Design the bracket that anchors power cords behind a 1U switch. Measure from the switch's flat outlet face, its centreline, and the line through its lower mounting holes.

- Mounting: M5 threads at 208 mm each side of centre, at heights 0 and 23 mm. Washers are 10 mm across.
- Room: 11 mm below the hole line to 32.6 mm above it, 450 mm wide, 100 mm out from the face.
- Plugs: bodies fill the first 25 mm out, across 392 mm. Boots end at 50 mm.
- Cords, up to 10 mm thick, leave anywhere within 360 mm, at least 32 mm apart. Each is tied down from above with a nylon tie up to 4.8 × 1.4 mm, which may slide no more than 4 mm along the cord; 2.5 mm ties are also used.
- Loads at any tie: 100 N outward or 50 N down, without lasting bend.
- Mass: 320 g at most. We need 3,000 a year.

Between end walls just outside the mounting holes this is a beam of about 428 mm, and 50 N at its middle bends it with 5,350 N·mm. I form it from one 1.2 mm DC01 blank, laser-cut and then pressed in two dies. In 1.5 mm sheet it would weigh about 345 g, over the limit.

Open hems 4 mm high on both long edges bring the section across a loop to about 29.5 mm³, so the snag gives about 180 MPa against a usual yield of 210. DC01 is sold with no guaranteed minimum, though, and a coil as soft as 140 MPa would stay bent, so the sheet must be ordered with a certified yield of at least 210 MPa.

Fourteen bridge loops at 30.6 mm pitch give every cord its own anchor, 57 mm from the face and so behind the boots. Their 6 mm crest leaves a 2.5 mm tie 3.5 mm of play. Knees and feet have 4 mm inside radii, which hold the strap's stretch to about 21%.

A recess 33 mm deep clears the plugs. Triangular gussets back up the ears, with a 0.4 mm gap left for a seam weld and a relief where the bends meet. The ears are 12 mm wide, enough to seat the 10 mm washers, which clear the bare gussets by 0.3 mm when the screws are centred.

CAD program (CadQuery, mm):

```python
"""Bracket. The origin is on the centreline, at the deck's outer edge and underside:
the switch's outlet face is at y = 81 and the line through its lower mounting holes at z = 9."""

import math

import cadquery as cq

WIDTH, DEPTH, HEIGHT = 429, 81, 40
T = 1.2                     # cold-rolled sheet
BEND_R = T
DECK_W, DECK_D = 423, 46
HEM_R, HEM_W = 0.8, 6
INNER_HEM_L = 392.5
RECESS_R, STEP_R = 3, 0.5
LOOPS, LOOP_PITCH, LOOP_Y = 14, 30.6, 24
LOOP_L, LOOP_CREST, LOOP_H = 20, 6, 7       # along the underside of the strap
LOOP_W = 6.5
LOOP_R = 4                  # knees and feet, round enough that the strap stretches without necking
LOOP_BULGE = 0.8            # each leg is rounded across at its foot
EAR_W, EAR_R = 12, 4.5
HOLE_D, HOLE_SPAN, HOLE_PITCH = 5.5, 416, 23
HOLE_Z = 9
GUSSET_START, GUSSET_H = 23.5, 29
SEAM_GAP = 0.4              # between gusset and ear, welded shut from outside
RELIEF_W, RELIEF_H = 2.7, 3.5
BEND_OUT, HEM_OUT = BEND_R + T, HEM_R + T
HEM_LEG = HEM_W - HEM_OUT
SIDE_X, EAR_X = WIDTH / 2, HOLE_SPAN / 2
ARM_X = EAR_X - EAR_W / 2
FOLD_X, FOLD_Y = SIDE_X - BEND_OUT, DEPTH - BEND_OUT
GUSSET_END = DEPTH - T - SEAM_GAP
HOLES = [(EAR_X, HOLE_Z), (EAR_X, HOLE_Z + HOLE_PITCH)]
WINDOW_L = LOOP_L + 2 * (LOOP_BULGE + LOOP_R)
LOOP_X = [LOOP_PITCH * (n - (LOOPS - 1) / 2) for n in range(LOOPS)]


def bend_section(plane, origin):
    """A right-angle bend about its centre, from lying to upright."""
    c = math.sqrt(0.5)
    return (
        cq.Workplane(plane, origin=origin)
        .moveTo(0, -BEND_OUT)
        .threePointArc((c * BEND_OUT, -c * BEND_OUT), (BEND_OUT, 0))
        .lineTo(BEND_R, 0)
        .threePointArc((c * BEND_R, -c * BEND_R), (0, -BEND_R))
        .close()
    )


def hem_section(y, side):
    """An open hem about the centre of its fold; the return lies on top and points to side (+1 or -1) in y."""
    return (
        cq.Workplane("YZ", origin=(0, y, HEM_OUT))
        .moveTo(0, -HEM_OUT)
        .threePointArc((-side * HEM_OUT, 0), (0, HEM_OUT))
        .lineTo(side * HEM_LEG, HEM_OUT)
        .lineTo(side * HEM_LEG, HEM_R)
        .lineTo(0, HEM_R)
        .threePointArc((-side * HEM_R, 0), (0, -HEM_R))
        .close()
    )


def loop_section(x, length):
    """A strap with a length of deck at each foot; it keeps the sheet's thickness"""
    end, foot, knee = WINDOW_L / 2, length / 2, LOOP_CREST / 2
    slope = math.atan2(LOOP_H, foot - knee)
    s, c, t = math.sin(slope), math.cos(slope), math.tan(slope / 2)
    inner, outer = LOOP_R, LOOP_R + T

    # Centres of the foot and knee arcs
    foot_x, foot_z = foot + outer * t, outer
    knee_x, knee_z = knee - inner * t, LOOP_H - inner

    # Ends of the straight leg, on the underside and on top
    foot_under = (foot_x - outer * s, foot_z - outer * c)
    knee_under = (knee_x + inner * s, knee_z + inner * c)
    foot_top = (foot_x - inner * s, foot_z - inner * c)
    knee_top = (knee_x + outer * s, knee_z + outer * c)

    return (
        cq.Workplane("YZ", origin=(x, 0, 0))
        .moveTo(-end, 0)
        .lineTo(-foot_x, 0)
        .tangentArcPoint((-foot_under[0], foot_under[1]), relative=False)
        .lineTo(-knee_under[0], knee_under[1])
        .tangentArcPoint((-knee_x, LOOP_H), relative=False)
        .lineTo(knee_x, LOOP_H)
        .tangentArcPoint(knee_under, relative=False)
        .lineTo(*foot_under)
        .tangentArcPoint((foot_x, 0), relative=False)
        .lineTo(end, 0)
        .lineTo(end, T)
        .lineTo(foot_x, T)
        .tangentArcPoint(foot_top, relative=False)
        .lineTo(*knee_top)
        .tangentArcPoint((knee_x, LOOP_H + T), relative=False)
        .lineTo(-knee_x, LOOP_H + T)
        .tangentArcPoint((-knee_top[0], knee_top[1]), relative=False)
        .lineTo(-foot_top[0], foot_top[1])
        .tangentArcPoint((-foot_x, T), relative=False)
        .lineTo(-end, T)
        .close()
        .val()
    )


def strap():
    """One loop, about the middle of its window."""
    return cq.Solid.makeLoft([
        loop_section(x, length)
        for x, length in ((-LOOP_W / 2, LOOP_L), (0, LOOP_L + 2 * LOOP_BULGE), (LOOP_W / 2, LOOP_L))
    ])


# Right half of the deck, with its arm
deck = (
    cq.Workplane("XY")
    .polyline([(0, HEM_OUT), (DECK_W / 2, HEM_OUT), (DECK_W / 2, GUSSET_START), (FOLD_X, GUSSET_START),
               (FOLD_X, FOLD_Y), (ARM_X, FOLD_Y), (ARM_X, DECK_D), (0, DECK_D)])
    .close()
    .extrude(T)
    .edges(cq.selectors.NearestToPointSelector((ARM_X, DECK_D, T / 2)))
    .fillet(RECESS_R)
    .edges(cq.selectors.NearestToPointSelector((DECK_W / 2, GUSSET_START, T / 2)))
    .fillet(STEP_R)
)

# Outer and inner hem
outer_hem = hem_section(HEM_OUT, 1).extrude(DECK_W / 2)
inner_hem = hem_section(DECK_D, -1).extrude(INNER_HEM_L / 2)

# Gusset
gusset_bend = bend_section("XZ", (FOLD_X, FOLD_Y, BEND_OUT)).extrude(FOLD_Y - GUSSET_START)
gusset = (
    cq.Workplane("YZ", origin=(SIDE_X, 0, 0))
    .polyline([(GUSSET_START, BEND_OUT), (GUSSET_END, BEND_OUT), (GUSSET_END, GUSSET_H)])
    .close()
    .extrude(-T)
)

# Ear
ear_bend = bend_section("YZ", (ARM_X, FOLD_Y, BEND_OUT)).extrude(FOLD_X - ARM_X)
ear_holes = cq.Workplane("XZ", origin=(0, DEPTH, 0)).pushPoints(HOLES).circle(HOLE_D / 2).extrude(T)
ear = (
    cq.Workplane("XZ", origin=(0, DEPTH, 0))
    .moveTo(EAR_X, (HEIGHT + BEND_OUT) / 2)
    .rect(EAR_W, HEIGHT - BEND_OUT)
    .extrude(T)
    .edges("|Y")
    .edges(">Z")
    .fillet(EAR_R)
    .cut(ear_holes)
)

# Relief where the two bends meet
relief = (
    cq.Workplane("XY", origin=(SIDE_X - RELIEF_W, DEPTH - RELIEF_W, 0))
    .box(RELIEF_W, RELIEF_W, RELIEF_H, centered=False)
)

bracket = (
    deck.union(outer_hem)
    .union(inner_hem)
    .union(gusset_bend)
    .union(gusset)
    .union(ear_bend)
    .union(ear)
    .cut(relief)
)
bracket = bracket.union(bracket.mirror("YZ"))

# Windows, and the straps raised out of them
loop = strap()
places = cq.Workplane("XY").pushPoints([(x, LOOP_Y) for x in LOOP_X])
windows = places.box(LOOP_W, WINDOW_L, 2 * T, combine=False)
straps = places.eachpoint(lambda loc: loop.moved(loc))

result = bracket.cut(windows).union(straps)
```
